Carries a soft tyre on the driven axle of a toy bus. Distances x run outward from the toy's middle.

- Axle: steel, ø1.5 mm, knurled from x 13.1 to 18.1, ending at x 18.6. The rim is pushed on from outside and must not come loose.
- Chassis side at x 11.8; the rim turns beside it.
- Tyre: rubbery, 7.8 mm wide, bore ø7.8 mm when free, inner face at x 15.2. It is stretched on from outside and must not creep inward.
- Torque: up to 6 N mm when a child twists the wheel.
- Load: 10 N upward at the tyre's middle.
- The outer face is in plain view and should look like a wheel, with no axle end showing.
- Needed: 400,000 a year.

Grip on the axle comes first. The hub reaches inward to x 12.1, 0.3 mm from the chassis, which gives the 1.48 mm bore its full 6.5 mm of axle. The knurl bites into the ABS and carries the twist. The bore is blind, with 1.1 mm of plastic over the axle's end, so no metal shows.

The seat is ø8.2 mm and stretches the tyre by 0.4 mm, about 5%. A ø9.8 mm flange on the inner side stops it from creeping toward the chassis. The outer side has no flange, so the tyre slides straight on.

Solid, this wheel would sink as it cooled. It is hollow from both sides, with a 1.2 mm web between, and the outer hollow, 4.6 mm deep, looks like a deep-dish wheel.

Injection moulded and parted at the flange, it needs no slides.

CAD program (CadQuery, mm):

```python
"""Rear rim. z runs outward along the axle, from the tyre's inner face at x 15.2."""

import cadquery as cq

WALL = 1.2  # the web between the hollows
THIN = 1.1  # over the axle's end
LEAD_IN = 0.3
REAR_WIDTH = 7.8
REAR_INSIDE = 15.2
RIM_D, RIM_HOLLOW, RIM_HOLLOW_DEPTH = 8.2, 5.6, 4.6
RIM_FLANGE_D = 9.8
RIM_FLANGE = 0.9
HUB_D, HUB_INSIDE = 3.6, 12.1
AXLE_PRESS = 1.48
HALF_AXLE_END = 18.6


def turned(outline):
    """A solid of revolution about z from (r, z) corners."""
    return cq.Workplane("XZ").polyline(outline).close().revolve(360, (0, 0, 0), (0, 1, 0))


def axle_socket(z0, z1):
    r = AXLE_PRESS / 2
    return turned([(0, z0), (r + LEAD_IN, z0), (r, z0 + LEAD_IN), (r, z1), (0, z1)])


def make_rear_rim():
    r, hollow, hub, floor = RIM_D / 2, RIM_HOLLOW / 2, HUB_D / 2, REAR_WIDTH - RIM_HOLLOW_DEPTH
    inside, seat = HUB_INSIDE - REAR_INSIDE, HALF_AXLE_END - REAR_INSIDE
    rim = turned([
        (0, inside),
        (hub - 0.1, inside),
        (hub, floor - WALL),
        (hollow + 0.1, floor - WALL),
        (hollow + 0.2, -RIM_FLANGE),
        (RIM_FLANGE_D / 2, -RIM_FLANGE),
        (RIM_FLANGE_D / 2, 0),
        (r + 0.04, 0),
        (r - 0.04, REAR_WIDTH - LEAD_IN),
        (r - LEAD_IN, REAR_WIDTH),
        (hollow + 0.05, REAR_WIDTH),
        (hollow - 0.05, floor),
        (hub - 0.2, floor),
        (hub - 0.4, seat + THIN),
        (0, seat + THIN),
    ])
    return rim.cut(axle_socket(inside, seat))


result = make_rear_rim()
```
